A quadcopter's battery is strapped to a flat deck and must neither slide nor chafe. This part lies between them. Datum: deck centre line x = 0, y toward the tail, mm.

- The deck is 31 wide along most of its length.
- Screw heads, 5.7 across and 1.65 high, stand on it at (±10.3, -3.2) and (±12.7, 76). The battery must not rest on the first pair.
- A camera mount begins at y = -83.2.
- The deck has slots from x = ±2.5 to ±7.8, which must stay open. Their ends, as y at the inner and outer edge: 46.5 to 63.3 and 42.7 to 67.3; 20 to 41 and 23.5 to 37.3; 8.6 to 14.3 and 11.7 to 17.8. All three repeat 85.2 further forward.
- The battery presses with up to 68 N.
- It must stay on the deck when the battery is changed.

Rubber grips the battery's wrap and gives under it. A self-adhesive sheet stays on the deck without screws, and a steel-rule die cuts outline and slots in one stroke.

The screw heads set the thickness. At 2 mm the pad stands 0.35 mm above them, so the battery rests on rubber. Round the two middle heads the edge is notched, with 0.65 mm of room along the deck.

The pad is 29.8 mm wide, which leaves 0.6 mm to each of the deck's edges. Die-cutting and placing by hand can together be out by about 0.5 mm. A pad 30.8 mm wide, with only 0.1 mm to each edge, could so overhang by 0.4 mm, where the straps catch and peel it. It ends 1.2 mm behind the camera mount. At the tail it runs to a blunt point between the rear screws and clears their heads by about 4.5 mm.

The slots repeat those of the deck, which keeps them open and saves mass. About 3,450 mm² of rubber is left, so 68 N makes only 0.02 MPa.

The part in build123d (millimetres):

```python
"""Battery pad."""

import math
from build123d import *

PAD_T = 2
MID_POST = (10.3, -3.2)
SLOT_IN, SLOT_OUT, SLOT_R, SLOT_REPEAT = 2.5, 7.8, 1.1, -85.2
SLOT_ENDS = [(63.3, 67.3, 42.7, 46.5), (41, 37.3, 23.5, 20), (14.3, 17.8, 11.7, 8.6)]  # y of the corners: inner rear, outer rear, outer front, inner front
PAD_HALF, PAD_NOTCH = 14.9, 3.5  # 0.6 inside the deck's edge, as cutting and placing can be 0.5 out
PAD_TAIL = [(0, 77, 9), (PAD_HALF, 64.5, 3)]
PAD_NOSE = [(PAD_HALF, -75, 2), (8, -82, 3)]


def outline(corners):
    """A sketch through corners (x, y) or (x, y, radius)."""
    if sum(a[0] * b[1] - b[0] * a[1] for a, b in zip(corners, corners[1:] + corners[:1])) < 0:
        corners = corners[::-1]
    with BuildSketch() as shape:
        Polygon(*[c[:2] for c in corners], align=None)
        for radius in {c[2] for c in corners if len(c) > 2 and c[2]}:
            spots = [c[:2] for c in corners if len(c) > 2 and c[2] == radius]
            fillet([v for v in shape.vertices() if any(math.dist((v.X, v.Y), s) < 1e-4 for s in spots)], radius)
    return shape.sketch


def across_x(corners):
    return [(-c[0], *c[1:]) for c in corners]


def across_y(corners):
    return [(c[0], -c[1], *c[2:]) for c in corners]


def both_sides(corners):
    """A whole outline, or all places, from those on the +x side."""
    return corners + across_x([c for c in corners[::-1] if c[0]])


def both_ends(corners):
    return corners + across_y([c for c in corners[::-1] if c[1]])


def top_slots():
    slots = [[(x, y + k * SLOT_REPEAT, SLOT_R) for x, y in zip((SLOT_IN, SLOT_OUT, SLOT_OUT, SLOT_IN), ends)] for ends in SLOT_ENDS for k in (0, 1)]
    return slots + [across_x(s) for s in slots]


def pad_edge():
    x, y = MID_POST
    notch = [(PAD_HALF, PAD_NOTCH + 3.7, 1), (PAD_HALF - 3.7, PAD_NOTCH, 1), (x - PAD_NOTCH, PAD_NOTCH, PAD_NOTCH - 0.1)]
    return both_sides(PAD_TAIL + [(u, y + v, r) for u, v, r in both_ends(notch)] + PAD_NOSE)


with BuildPart() as pad:
    with BuildSketch():
        add(outline(pad_edge()))
        add([outline(slot) for slot in top_slots()], mode=Mode.SUBTRACT)
    extrude(amount=PAD_T)

result = pad.part
```
